A robot stands on a welded box beam that juts forward from a column. This is the beam's bottom plate.

Lengths are from the column's axis, forward positive:
- The beam runs from -150 to 694 mm and is 520 mm wide; side, back and front webs, and one at the column's face, stand on the plate.
- The column's cap lies under the plate. Its 120 mm opening, centred on the axis, stays open.
- Two round brace tubes, 101.6 mm across, rise forward at 23.5° from the column's face (127 mm forward, 178 mm below the plate's underside), 152 mm to each side. They pass into the beam and are welded to the plate. Their ends are cut nearly level, so that the front edge stops inside the plate's thickness, 670 mm forward.
- Bending at the column's face reaches 4.6 kN m; the top plate's middle lies about 186 mm above this one's.
- All neighbours are mild steel. 300 beams a year.

As the lower flange of the box, the plate takes 4,600 / 0.186 = 24.7 kN. It is mild steel S235, 9.53 mm thick, cut by laser in one pass with all its openings. Even if the full force acted at the brace holes, where 314 mm of width remains, the stress would be 24,700 / (314 x 9.53) = 8 MPa. Stiffness and welding decide the thickness, not strength.

The brace holes shape the part. A tube at 23.5° meets the plate in a long oval, and it moves forward by 9.53 / tan 23.5° = 21.9 mm on its way through. A laser cuts only straight down, so each oval is stretched by that length. Across, it fits the tube closely, which locates the brace for welding. It can't be cut to the tube's nominal size: a tube of 101.6 mm may measure 102.6 mm by its tolerance of 1%, and would be 1 mm too wide to enter. So each oval is 103 mm wide and has 2 mm more at its back, which makes it 280 mm long. That still locates the brace to about 1 mm.

In front of each oval only 7.7 mm of plate is left. The front web, welded onto it, backs it up. The brace's weld can't: the tube's end stops 16 mm short of the oval's front, so the tube is welded along its back and sides only. The 120 mm opening matches the cap's.

The part in CadQuery (millimetres):

```python
"""Beam floor. The braces end in two oval holes.

x = 0 lies 596 mm in front of the column's axis, and z = 0 on the plate's underside. BEAM_Z and BRACE_Z are heights above the floor of the room.
"""

import math
import cadquery as cq


def grid(xs, ys):
    return [(x, y) for x in xs for y in ys]


def row(count, pitch, middle=0.0):
    return [middle + pitch * (k - (count - 1) / 2) for k in range(count)]


WEB_T = 9.53
COLUMN = (254, 444.5)
COLUMN_X = -596
BEAM_X = (-746, 98)
BEAM_W = 520
BEAM_Z = (1240, 1440)
COLUMN_FACE = COLUMN_X + COLUMN[0] / 2
BRACE = 101.6
BRACE_ANGLE = 23.5
BRACE_Z = 1062
BRACE_Y = (-152, 152)
BRACE_HOLE_W, BACK_PLAY = 103, 2  # a tube of 101.6 may measure 102.6; the play is added at the oval's back only

rise = math.radians(BRACE_ANGLE)
middle = COLUMN_FACE + (BEAM_Z[0] + WEB_T / 2 - BRACE_Z) / math.tan(rise) - BACK_PLAY / 2
slide = WEB_T / math.tan(rise) + BACK_PLAY

profile = (
    cq.Sketch()
    .push([(sum(BEAM_X) / 2, 0)])
    .rect(BEAM_X[1] - BEAM_X[0], BEAM_W)
    .reset()
    .push(grid(row(2, slide, middle), BRACE_Y))
    .ellipse(BRACE / 2 / math.sin(rise) + 0.6, BRACE_HOLE_W / 2, mode="s")
    .reset()
    .push(grid((middle,), BRACE_Y))
    .rect(slide, BRACE_HOLE_W, mode="s")
    .reset()
    .push([(COLUMN_X, 0)])
    .circle(60, mode="s")
    .reset()
)
floor = cq.Workplane("XY").placeSketch(profile).extrude(WEB_T)

result = floor
```
